Insulate the teeth of a wound stator on a 200 V drive. Each of twelve teeth gets one of your parts from each end, so 240,000 a year.

Put the tooth along x with its end face at z = 0 and the core below, 45 mm deep. The tooth is 11 mm wide from x = 42, where its shoe ends, to x = 53.5, where the yoke begins. The next tooth is 30° round. The rotor space ends at x = 40, the housing begins at 61.

A needle winds 67 turns of 0.71 mm wire tightly round tooth and insulation. Afterwards a wedge 3.3 mm wide goes into the slot's mouth between neighbouring linings. At the rear end, two 1.5 mm pins at (56, ±4.2) take the coil's ends and a circuit board that lies at z = 11. The parts see soldering, a varnish bake and a hot winding. If anything is moulded, our shop can't fill a wall under 0.8 mm.

Wire must never meet steel, and a joint halfway down the slot would be the weak place. So each part has a skirt that lines one side of its tooth, with shoe and yoke, right through the core and 2 mm beyond. The part from the other end does the other side. One shape serves both ends, and the joints across the slot lie at the laps outside the core.

The skirt is 0.8 mm thick, the least that fills, with 0.1 mm of play to the steel and a lead-in at its tip. It stops short at the mouth to leave 3.4 mm for the wedge.

The saddle is 3.2 mm high with 1.2 mm radii, meant to keep the wire from bending sharply. Alone they don't: the skirts' ends stand 0.9 mm outside the saddle's flanks, and over square edges there the tight wire would turn about 55°. So the edge toward the coil has a 0.4 mm radius at both ends of the skirt, root and tip; enamelled wire bears winding round a rod of its own thickness, here a radius of 0.36 mm. Flanges 1.25 mm thick hold the coil. The outer one is 11 mm high and carries the board, with notches that lead the wire to the pins. The pin bosses have holes 0.014 mm tight.

PPS-GF40 stands solder and varnish heat, and flows into a long thin wall. Two slides form the skirt.

The model, in CadQuery:

```python
"""End insulator. Stands on the end of the tooth that lies along +x; that seat has no draft. Two of them, turned end for end, sheathe the tooth."""

import cadquery as cq
from math import cos, radians, sin, tan

TEETH, SHEETS, SHEET_T = 12, 90, 0.5
STACK = SHEETS * SHEET_T
TOOTH_W = 11
SHOE_U = 42
YOKE_U = 53.5
SKIRT_T, SKIRT_PLAY, SKIRT_LAP, SKIRT_DRAFT = 0.8, 0.1, 2, 0.6  # the wall is the thinnest that fills
SKIRT_R, SKIRT_LEAD = (1, 0.4), 0.3  # corners toward the steel and toward the coil; lead-in at its tip
SKIRT_END_R = 0.4  # at root and tip, toward the coil: the tight wire bends over these edges, and bears a radius of 0.36
WEDGE_GAP, BACK_GAP = 3.4, 0.2  # between the two skirts of a slot, at its mouth and at its back
FORMER_R, FORMER_WALL, FORMER_H, PIN_FOOT, PIN_BOSS_H = 1.2, 1.25, 11, 1.5, 7.5
FORMER_TOP = SKIRT_LAP + FORMER_R
PIN_D = 1.5
PIN_AT = (56, 4.2)


def lean(depth, angle):
    return depth * tan(radians(angle))


def outline(corners):
    """A sketch through corners (a, b) or (a, b, radius)."""
    face = cq.Sketch().polygon([c[:2] for c in corners + corners[:1]])
    for corner in corners:
        if len(corner) > 2:
            nearest = cq.selectors.NearestToPointSelector((*corner[:2], 0))
            face = face.reset().vertices(nearest).fillet(corner[2])
    return face.reset()


HALF_PITCH = 180 / TEETH


def across(u, gap):
    """How far across its tooth, at u, one of two like things may reach to leave this gap in the slot's middle."""
    return (u * sin(radians(HALF_PITCH)) - gap / 2) / cos(radians(HALF_PITCH))


LINING = SKIRT_PLAY + SKIRT_T


def skirt_face(inset, radius):
    """Corners along shoe, tooth and yoke on the tooth's +y side, so far off the steel; the legs open toward +y by their draft."""
    shoe, yoke, web = SHOE_U + inset, YOKE_U - inset, TOOTH_W / 2 + inset
    lip, back = across(shoe, WEDGE_GAP), across(yoke, BACK_GAP)
    return [(shoe, lip), (shoe + lean(lip - web, SKIRT_DRAFT), web, radius), (yoke - lean(back - web, SKIRT_DRAFT), web, radius), (yoke, back)]


def skirt_section(inset):
    """The channel that a coil's side lies in, with its back so far off the steel."""
    return outline(skirt_face(inset, SKIRT_R[0]) + skirt_face(LINING, SKIRT_R[1])[::-1])


side, tip = TOOTH_W / 2, -STACK - SKIRT_LAP
insulator = (
    cq.Workplane("YZ", origin=(SHOE_U - 0.5, 0, 0))
    .placeSketch(outline([(-side, 0), (side, 0), (side - 0.04, FORMER_TOP, FORMER_R), (0.04 - side, FORMER_TOP, FORMER_R)]))
    .extrude(YOKE_U - SHOE_U + 1)
)
for u, width, height in ((SHOE_U - FORMER_WALL / 2, 18, 7.5), (YOKE_U + FORMER_WALL / 2, 25, FORMER_H)):
    insulator = insulator.union(
        cq.Workplane(origin=(u, 0, 0))
        .placeSketch(cq.Sketch().rect(FORMER_WALL, width).vertices().fillet(0.4).reset())
        .extrude(height, taper=0.6)
    )
# The hollow corners between saddle and flanges
insulator = (
    insulator.edges(cq.selectors.BoxSelector((SHOE_U - 0.1, -side, 0.1), (YOKE_U + 0.1, side, FORMER_TOP + 0.1)))
    .edges("not |X")
    .fillet(0.4)
)

# The skirt: its root in saddle and flanges, its length, and its lead-in
insulator = insulator.union(cq.Workplane().placeSketch(skirt_section(-FORMER_WALL / 2)).extrude(SKIRT_LAP))
insulator = insulator.union(cq.Workplane().placeSketch(skirt_section(SKIRT_PLAY)).extrude(tip))
# Each edge is picked at the middle of the tooth, and the cut runs on round the corners to shoe and yoke
middle = (SHOE_U + YOKE_U) / 2
insulator = insulator.edges(cq.selectors.NearestToPointSelector((middle, side + SKIRT_PLAY, tip))).chamfer(SKIRT_LEAD)
insulator = insulator.edges(
    cq.selectors.NearestToPointSelector((middle, side + LINING, SKIRT_LAP))
    + cq.selectors.NearestToPointSelector((middle, side + LINING, tip))
).fillet(SKIRT_END_R)

pins = [(0, way * PIN_AT[1]) for way in (-1, 1)]
foot = cq.Workplane(origin=(PIN_AT[0], 0, 0)).rect(3, 2 * PIN_AT[1]).extrude(PIN_FOOT, taper=0.6)
boss = cq.Solid.makeCone(2, 1.85, PIN_BOSS_H)
bosses = cq.Workplane(origin=(PIN_AT[0], 0, 0)).pushPoints(pins).eachpoint(lambda loc: boss.moved(loc))
holes = (
    cq.Workplane(origin=(PIN_AT[0], 0, PIN_FOOT))
    .pushPoints(pins)
    .circle((PIN_D - 0.014) / 2)
    .extrude(PIN_BOSS_H)
)
insulator = insulator.union(foot).union(bosses).cut(holes)

# Notches that lead the coil's ends to the pins
notches = (
    cq.Workplane(origin=(YOKE_U + FORMER_WALL / 2, 0, PIN_BOSS_H))
    .pushPoints(pins)
    .rect(4, 2)
    .extrude(FORMER_H, taper=-2)
)
insulator = insulator.cut(notches)

result = insulator
```
